- Connects a bellows suction cup to the hollow stem that brings its vacuum, 60 kPa below the air outside.
- Datum: the rear face, towards the stem.
- Stem: M6 thread, 7 mm long, then a plain point 4.7 mm across that should seat 10 mm in. Its bore is 2.1 mm. The joint gets thread sealant and is tightened with spanners.
- Spring: 10 mm outside, 8.5 mm inside, pressing on the rear face with up to 11.5 N.
- Cup: silicone. Its neck has a 7.6 mm bore, 7 mm long, opening into a 10.5 mm pocket. It is pushed on by hand and must hold 9 N of pull.
- 400 a year.

This joint must be tightened hard and stay airtight, so I start from 13 mm brass hexagon. The bar brings its own spanner flats, and its end face is wide enough for the 10 mm spring. C360 turns and taps cleanly; nickel plating finishes it.

The M6 thread is tapped 8.5 mm deep and its core hole ends flat at 10 mm. The stem's point therefore seats on the floor before the thread jams. A 2.5 mm airway goes on through, slightly wider than the stem's bore.

The hexagon is 9 mm long, so the core hole runs 1 mm into the spigot and leaves a wall of 1.5 mm there.

The 8 mm spigot stretches the cup's neck by 0.4 mm, which seals it. A 10.5 mm head behind the neck holds the cup on, and tapers back to 8 mm so the silicone slides over.

The part in CadQuery (millimetres):

```python
"""Cup adapter."""

import math
import cadquery as cq

PITCH = {3: 0.5, 4: 0.7, 5: 0.8, 6: 1.0}
CORE = {3: 2.5, 4: 3.3, 5: 4.2, 6: 5.0}  # tap drills
LEAD = 0.5  # length of the head at its full diameter, before the taper
AIRWAY = 2.5
STEM_NOSE, ADAPTER_TAP = (6, 7), 8.5  # size and length of the thread for the adapter, whose tap goes its lead further
ADAPTER_HEX, ADAPTER_L = 13, 9
SPIGOT_D, SPIGOT_L, SPIGOT_HEAD, SPIGOT_HEAD_L = 8, 7, 10.5, 3


def core_depth(size, depth):
    """The tap drill goes 1.5 pitches beyond the thread."""
    return depth + 1.5 * PITCH[size]


def turned(points):
    """A run of (radius, z) points, revolved about z."""
    return cq.Workplane("XZ").polyline(points).close().revolve(360, (0, 0, 0), (0, 1, 0))


def hexagon(across, length):
    """A length of hexagon bar with its corners turned off at both ends."""
    flat, corner = across / 2, across / math.sqrt(3)
    drop = (corner - flat) * math.tan(math.radians(30))
    rim = [(flat - 0.1, 0), (corner + 0.1, drop + 0.1), (corner + 0.1, length - drop - 0.1), (flat - 0.1, length)]
    return cq.Workplane("XY").polygon(6, 2 * corner).extrude(length).intersect(turned([(0, 0), *rim, (0, length)]))


neck, tip = ADAPTER_L + SPIGOT_L, ADAPTER_L + SPIGOT_L + SPIGOT_HEAD_L
spigot = turned([
    (0, ADAPTER_L),
    (SPIGOT_D / 2, ADAPTER_L),
    (SPIGOT_D / 2, neck),
    (SPIGOT_HEAD / 2, neck),
    (SPIGOT_HEAD / 2, neck + LEAD),
    (SPIGOT_D / 2, tip),
    (0, tip),
])

size = STEM_NOSE[0]
result = (
    hexagon(ADAPTER_HEX, ADAPTER_L)
    .union(spigot)
    .faces("<Z").workplane(origin=(0, 0, 0)).hole(size, ADAPTER_TAP)
    .faces("<Z").workplane(origin=(0, 0, 0)).hole(CORE[size], core_depth(size, ADAPTER_TAP))
    .faces("<Z").workplane(origin=(0, 0, 0)).hole(AIRWAY)
)
```
